Joint between the upper edge of a robot's right side panel and its aluminium deck, 60 a year.

- Datum: the screw's axis at the deck's underside.
- An M5 screw comes down through the deck and reaches 6 mm below it. It is undone whenever the panel comes off.
- The panel is 3 mm formed ABS. Its inner face is about 30 mm outboard of the axis at 7 mm below the deck, and leans inward toward the top.
- A foam seal, 3 mm thick, lies under the deck's edge and reaches in as far as the panel's inner face.
- Load: 50 N in any direction, from the panel's weight and shocks.
- Rain and sun on the panel outside; damp inside.

The deck clamps down on this piece, and the leaning panel is bonded to its side. So it is a flat-topped block, 44 mm long along the panel, whose outer end follows the panel's slope and curve. That fitted face is why it is printed in PA12; at this volume a mould would not be worth making.

The block is 14 mm thick. A 7 mm brass insert takes the repeated screwing, in a hole 11 mm deep, which leaves 3 mm of floor.

Left square, the top outer corner would squash the deck's seal. It is cut down by 3.5 mm, from about 2 mm inboard of the panel's face, so the 3 mm foam passes. Some 12 × 44 mm of bonding face remains, measured along the slope. At 50 N straight off it carries about 0.1 MPa.

The part in CadQuery (millimetres):

```python
"""Right flank head, in the robot's coordinates: the screw's axis meets the deck's underside at (-160, 728, 745), z is up and the panel lies toward -x."""

import math
import cadquery as cq

SKIN = [
    (0, -120, 1090, 292, 500, 2.3, 4.5),
    (160, -72, 1090, 294, 465, 2.6, 4.5),
    (215, -38, 1090, 294, 452, 2.8, 4.5),
    (270, 6, 1088, 292, 448, 3.0, 4.5),
    (400, 114, 1076, 272, 485, 3.1, 4.2),
    (560, 285, 1030, 248, 580, 3.1, 3.4),
    (670, 418, 952, 229, 640, 2.7, 2.9),
    (790, 590, 822, 166, 700, 2.1, 2.4),
]
SHOULDER = [(-150, 180), (100, 375), (350, 535), (600, 612), (800, 575), (1150, 435)]  # y and height of the line under which the flanks swell
SHOULDER_OUT, SHOULDER_BLEND = 60, 130
SKIN_LEVELS, SKIN_STEP = 30, 6
WALL = 3
BOND = 0.1
TAPE_T = 3
DECK_Z = 745
DECK_LIP = 8


def between(rows, at):
    """A row on the smooth curves through the rows of a table."""
    k = min(max(sum(r[0] <= at for r in rows), 1), len(rows) - 1)
    before, a, b, after = rows[max(k - 2, 0)], rows[k - 1], rows[k], rows[min(k + 1, len(rows) - 1)]
    step = b[0] - a[0]
    t = (at - a[0]) / step
    return [
        (1 + 2 * t) * (1 - t) ** 2 * a[i] + t * t * (3 - 2 * t) * b[i]
        + step * t * (1 - t) * ((1 - t) * (b[i] - before[i]) / (b[0] - before[0]) - t * (after[i] - a[i]) / (after[0] - a[0]))
        for i in range(1, len(a))
    ]


def skin_point(turn, z):
    """The skin at height z, so many degrees round from the nose."""
    nose, tail, half, widest, front, rear = between(SKIN, z)
    c, s = math.cos(math.radians(turn)), math.sin(math.radians(turn))
    full, reach = (front, widest - nose) if c > 0 else (rear, tail - widest)
    r = (abs(c) ** full + abs(s) ** full) ** (-1 / full)
    y = widest - reach * r * c
    under = min(max((between(SHOULDER, y)[0] - z) / SHOULDER_BLEND, 0), 1)
    return cq.Vector((half + SHOULDER_OUT * under * under * (3 - 2 * under)) * r * s, y, z)


def skin_normal(turn, z):
    return (skin_point(turn + 1, z) - skin_point(turn - 1, z)).cross(skin_point(turn, z + 5) - skin_point(turn, z - 5)).normalized()


def skin_at(turn, z, out):
    """The same on the surface that stands off the skin by out."""
    n = skin_normal(turn, z)
    return skin_point(turn, z) + cq.Vector(n.x, n.y, 0) * (out / (1 - n.z * n.z))


def skin_outline(z, out):
    turns = range(90, 450, SKIN_STEP)
    edge = cq.Edge.makeSpline([skin_at(t, z, out) for t in turns], periodic=True, parameters=[float(i) for i in range(len(turns) + 1)])
    return cq.Wire.assembleEdges([edge])


def skin(out):
    """The whole body as one solid, grown by out."""
    return cq.Solid.makeLoft([skin_outline(SKIN[-1][0] * k / SKIN_LEVELS, out) for k in range(SKIN_LEVELS + 1)])


INSERT_L = {5: 7, 6: 9}
FLANK_SCREW = (160, 728)


def make_left_flank_head():
    """A block shaped to the inside of a panel, with a hole for one of the heat-set inserts. It is bonded in the panel's trimming jig"""
    x, y = FLANK_SCREW
    d = 5
    # room for the deck's seal
    seal = cq.Solid.extrudeLinear(
        skin_outline(DECK_Z, 3 * DECK_LIP),
        [skin_outline(DECK_Z, -WALL - 2)],
        cq.Vector(0, 0, -TAPE_T - 0.5),
    )
    seat = cq.Workplane("XY", origin=(x, y, DECK_Z)).circle((d + 1) / 2).extrude(-(INSERT_L[d] + 4))
    return (
        cq.Workplane("XY", origin=(x - 9, y - 22, DECK_Z - 14))
        .box(300 - (x - 9), 44, 14, centered=False)
        .intersect(cq.Workplane(obj=skin(-WALL - BOND)))
        .cut(cq.Workplane(obj=seal))
        .cut(seat)
    )


left = make_left_flank_head()

result = left.mirror("YZ")
```
